Design the fixed plate on which a carrier's load deck slides. Datum: its centre; the deck opens toward -x.

- Below: two supports with flat tops at x = ±185 to ±215, y up to ±145, each with three M8 threads at x = ±200, y = 0 and ±105.
- Above: four plastic pads, 100 x 34 x 8, at (±197, ±141), each carrying up to 5.5 kN and held by two M5 screws, 32 to either side of its centre along x.
- Deck hooks, 130 long, centred at x = ±160 and running at y = ±149 to ±161 on the inner faces of two deck beams, must hold under the edge. With the deck 160 open they must all be free to lift.
- A latch barb 10 thick comes up at x = -270.5 to -255, y = -80, and pulls toward -x with 10.7 kN.
- Stop blocks, 25 x 130, on top at x = -259.5 and -15.5. An M20 ball plunger at (-272, 100).
- The ends pass a deck slot 260 wide.
- Batteries, 138 x 229, must come out upward through it.

Outdoors, 150 a year.

The pads stand almost over the supports, so this plate hardly bends and can be flat: 8 mm S355, laser-cut. That thickness also sinks the M8 heads, which are 5 mm deep, and gives threads for the pads' M5 screws and the plunger.

The middle is 500 x 320 mm, so the hooks get 11 mm of hold under its edges. A notch of 140 x 14 mm in each side frees two hooks when the deck is 160 mm open. The other two are then 5 mm past the middle's end, beside the tongue.

Beyond the middle, tongues 254 mm wide reach to x = ±290 and pass the deck's slot with 3 mm to spare at each side. One holds latch slot, plunger and a stop block. Behind the latch slot 18 mm of steel remains: 10.7 kN / (2 x 18 x 8) = 37 MPa of shear.

The larger of two windows, 183 x 240 mm, lets the batteries out. The bridge between the windows carries the second stop block.

The model, in CadQuery:

```python
"""Saddle. The origin is the centre of its underside, 4 mm below the plate's centre."""

import cadquery as cq

DECK_SCREW_X = 282
DECK_TRAVEL = 275
STRIP_X = 197
STRIP_Y = 141
STRIP_SCREW_X = (-32, 32)
SADDLE, SADDLE_BODY, SADDLE_NOTCH = (580, 254, 8), (500, 320), (140, 14)  # its ends pass the deck's slots; between them it is wider, with a notch in each side
SADDLE_SCREWS = [(x, y) for x in (-200, 200) for y in (-105, 0, 105)]
STRIP_AT = [(x, y) for y in (-STRIP_Y, STRIP_Y) for x in (-STRIP_X, STRIP_X)]
STRIP_HOLES = [(x + u, y) for x, y in STRIP_AT for u in STRIP_SCREW_X]
STOP_BAR, STOP_BLOCK = (20, 160, 6), (25, 130, 6)  # bars under the deck run against the blocks on this plate
STOP_BLOCK_X = (-DECK_SCREW_X + (STOP_BAR[0] + STOP_BLOCK[0]) / 2, DECK_SCREW_X - DECK_TRAVEL - (STOP_BAR[0] + STOP_BLOCK[0]) / 2)
SADDLE_WINDOWS, SADDLE_WINDOW_W = [(-180, STOP_BLOCK_X[1] - STOP_BLOCK[0] - 2.5), (STOP_BLOCK_X[1] + STOP_BLOCK[0] / 2, 180)], 240  # the batteries come out through the larger one, toward +x
LATCH_Y = -80
CATCH = (18, 14)
CATCH_X = -263
PLUNGER_AT = (-272, 100)


def oblong(size, r, at=(0, 0)):
    return cq.Workplane("XY").center(*at).rect(*size).extrude(SADDLE[2]).edges("|Z").fillet(r)


part = cq.Workplane("XY").box(*SADDLE, centered=(True, True, False)).edges("|Z").chamfer(15)
part = part.union(oblong(SADDLE_BODY, 3))
for y in (-SADDLE_BODY[1] / 2, SADDLE_BODY[1] / 2):
    part = part.cut(oblong((SADDLE_NOTCH[0], 2 * SADDLE_NOTCH[1]), 4, (0, y)))
for x0, x1 in SADDLE_WINDOWS:
    part = part.cut(oblong((x1 - x0, SADDLE_WINDOW_W), 8, ((x0 + x1) / 2, 0)))

result = (
    part.faces(">Z").workplane(origin=(0, 0, 0))
    .pushPoints(SADDLE_SCREWS).cskHole(9, 18, 90)
    .pushPoints(STRIP_HOLES).hole(5)
    .cut(oblong(CATCH, 1, (CATCH_X, LATCH_Y)))
    .pushPoints([PLUNGER_AT]).hole(20)  # M20
)
```
